Two hardened steel pins, 2.25 mm across, carry the gears of a servo. Their upper ends sit in a moulded cover of glass-filled nylon, and we need something between pin and plastic.

Count from the highest gear's end face. Your part may start 0.1 mm above it, and the cover has material for a pocket up to 3.0 mm above it. The cover's hubs are 7 mm across. The pin needs 0.2 mm free beyond its end.

At a stall the heavier pin pushes sideways with about 400 N. The pins must stay square, so keep the play to about 0.01 mm. The gears' ends rub on your lower face in grease. Each servo takes two, so that's 100,000 a year.

Bearing directly in the nylon, the pin would press it with 400 / (2.25 × 2.7) = 66 MPa. A bush 4.5 mm across with 2.8 mm in its pocket brings that down to 400 / (4.5 × 2.8) = 32 MPa. It still leaves 1.25 mm of plastic round it in the hub.

The length is 2.9 mm, all that the height allows. The bush stands 0.1 mm out of the plastic, so the gears rub on metal.

Free-cutting brass C360 suits the job: it turns and reams cleanly, and it runs well against hardened steel in grease. The bore is reamed to 2.26 mm, which gives the 0.01 mm of play.

The outside is knurled to hold in the moulded pocket. Edges are chamfered 0.1 mm outside and in the bore, so either end can go in first.

The model, in CadQuery:

```python
"""Cover bush. Its lower face is at z = 0, 0.1 mm above the highest gear's end face; z runs up into the cover."""

import cadquery as cq

CLOSE_FIT = 0.01
BREAK = 0.1
PIN_D = 2.25
BUSH_BORE = PIN_D + CLOSE_FIT
BUSH_D = 4.5
COVER_BUSH_L = 2.9

length = COVER_BUSH_L

result = (
    cq.Workplane("XY")
    .circle(BUSH_D / 2)
    .circle(BUSH_BORE / 2)
    .extrude(length)
    .edges("%CIRCLE")
    .chamfer(BREAK)
)
```
